A gripper's sliding jaw carries the customer's finger, fixed by two M5 screws 14 mm apart with a 4 mm pin between them, centred 12.5 mm from the outer end on a seat 21.5 mm above the underside. It slides 6.4 mm in an 18.8 mm slot, guided on both flanks by fixed steel keys 6.96 mm thick, 12.06 mm apart, with undersides 3.8 mm up, while a cam pushes with 393 N and pulls with 362 N along the gripper's axis through a T-head 7.7 mm wide and 2.8 mm thick on a 3.7 mm neck; this leans inward at 36.9° to that axis, and its inner face meets the underside's level 26.1 mm from the outer end. The finger is loaded with 245 N, 30 mm above the seat, a fixed cover lies 16.5 mm above the underside and comes within 27.6 mm of the outer end when closed, and 1,800 are needed a year.

Both the flanks and the slanted drive slide under load, so the jaw is 16MnCr5, milled from flat bar, case-hardened and ground where it runs.

Each flank has a 7 mm groove, leaving a 12 mm web: 0.04 mm of play in height and 0.06 mm between the keys. The body is 18.5 mm wide and clears its slot.

The inner end is cut at the cam's angle. Its T-slot has a 4.2 mm neck and an 8.2 mm chamber behind lips 2.5 mm thick. Square to the slant, the cam's pull becomes 362 / sin 36.9° = 603 N on these lips.

The finger pad is 25 mm long, so it stays clear of the cover when closed. The rest is a nose 15 mm high that passes 1.5 mm beneath the cover and lengthens the slanted drive; the whole jaw is 40 mm long.

The part in build123d (millimetres):

```python
"""Jaw. The origin is the middle of the outer end's lower edge; the nose points along -x."""

import math
from build123d import *

JAW_STROKE = 6
PISTON_STROKE = 8
WEDGE = math.degrees(math.atan2(JAW_STROKE, PISTON_STROKE))  # slope of the ramps to the axis
EDGE = 0.3
KEY_PLAY = 0.04  # running fit of the jaws, up and down
DRILL_POINT = 140
TAP_DRILL = {3: 2.5, 4: 3.3, 5: 4.2, 6: 5, 8: 6.8}
PITCH = {3: 0.5, 4: 0.7, 5: 0.8, 6: 1, 8: 1.25}
REAM_STOCK, REAM_RUN = 0.2, 0.6  # a pilot hole is so much narrower and deeper
BODY_H = 52
FLANGE_H = 18.5
HEAD_H = 31.5
KEY_T = 7
KEY_DOWN = 14.7
JAW_W = 18.5
JAW_H = 21.5
JAW_PROUD = 3
PAD_L = 25
JAW_CHAMFER = 0.7
JAW_WEB = 12  # between its two grooves
FINGER_M, FINGER_PITCH, FINGER_PIN = 5, 14, 4
FINGER_DEPTH, FINGER_PIN_DEPTH = 10, 5
JAW_L, NOSE_H, NOSE_LAND = 40, 15, 0.8  # the nose reaches under the cover
LIP_T, TEE_T, TEE_W, NECK_W = 2.5, 3, 8.2, 4.2  # slanted T-slot
HEAD_Z = BODY_H + FLANGE_H
FACE_Z = HEAD_Z + HEAD_H
KEY_Z = FACE_Z - KEY_DOWN
JAW_Z = FACE_Z + JAW_PROUD - JAW_H
SLOPE = JAW_STROKE / PISTON_STROKE
JAW_GROOVE_Z = KEY_Z - KEY_PLAY / 2 - JAW_Z
JAW_FOOT = -JAW_L + (NOSE_H - NOSE_LAND) * SLOPE  # where the slanted face meets the jaw's underside
UP = (Align.CENTER, Align.CENTER, Align.MIN)


def polar(radius, angle):
    return radius * math.cos(math.radians(angle)), radius * math.sin(math.radians(angle))


def wedge_plane(foot):
    """The jaw's slanted face through (foot, 0, 0): x runs down the slope, z into the jaw."""
    cos, sin = polar(1, WEDGE)
    return Plane(origin=(foot, 0, 0), x_dir=(sin, 0, -cos), z_dir=(cos, 0, sin))


def point_length(d):
    return d / 2 / math.tan(math.radians(DRILL_POINT / 2))


def drilled_depth(m, thread):
    """Full-diameter depth of the tap drill for a blind thread."""
    return thread + 2 * PITCH[m]


def half_section(outline):
    """A sketch to revolve about z, from (diameter, z) corners."""
    with BuildSketch(Plane.XZ, mode=Mode.PRIVATE) as section:
        with BuildLine():
            Polyline([(d / 2, z) for d, z in outline], close=True)
        make_face()
    return section.sketch


def turned(outline):
    with BuildPart(mode=Mode.PRIVATE) as solid:
        revolve(half_section(outline), Axis.Z)
    return solid.part


def tapped_hole(m, thread):
    """A blind thread below z = 0, with its chamfer and the tap drill's end."""
    core, depth = TAP_DRILL[m], drilled_depth(m, thread)
    return turned([(0, 0), (m + 2 * EDGE, 0), (m, -EDGE), (m, -thread), (core, -thread), (core, -depth), (0, -depth - point_length(core))])


def pin_hole(d, depth):
    """A blind reamed hole below z = 0, with its chamfer and the pilot drill's end."""
    pilot, end = round(d - REAM_STOCK, 1), depth + REAM_RUN
    return turned([(0, 0), (d + 2 * EDGE, 0), (d, -EDGE), (d, -depth), (pilot, -depth), (pilot, -end), (0, -end - point_length(pilot))])


finger_hole, dowel_hole = tapped_hole(FINGER_M, FINGER_DEPTH), pin_hole(FINGER_PIN, FINGER_PIN_DEPTH)
slant = wedge_plane(JAW_FOOT)
with BuildPart() as jaw:
    with BuildSketch() as plan:
        Rectangle(JAW_L, JAW_W, align=(Align.MAX, Align.CENTER))
        chamfer(plan.vertices(), JAW_CHAMFER)
    extrude(amount=NOSE_H)
    with BuildSketch(Plane.XY.offset(NOSE_H)) as pad:
        Rectangle(PAD_L, JAW_W, align=(Align.MAX, Align.CENTER))
        chamfer(pad.vertices(), JAW_CHAMFER)
    extrude(amount=JAW_H - NOSE_H)
    chamfer(jaw.edges().group_by(Axis.Z)[-1], JAW_CHAMFER)
    with Locations([(0, side * (JAW_WEB + JAW_W) / 2, JAW_GROOVE_Z) for side in (1, -1)]):
        Box(2 * JAW_L, JAW_W, KEY_T, align=UP, mode=Mode.SUBTRACT)
    split(bisect_by=slant, keep=Keep.TOP)
    with Locations(slant):
        Box(2 * JAW_L, NECK_W, LIP_T, align=UP, mode=Mode.SUBTRACT)
    with Locations(slant.offset(LIP_T)):
        Box(2 * JAW_L, TEE_W, TEE_T, align=UP, mode=Mode.SUBTRACT)
    with Locations((-PAD_L / 2, 0, JAW_H)):  # seat for the user's finger
        add(dowel_hole, mode=Mode.SUBTRACT)
        with GridLocations(FINGER_PITCH, 0, 2, 1):
            add(finger_hole, mode=Mode.SUBTRACT)

result = jaw.part
```
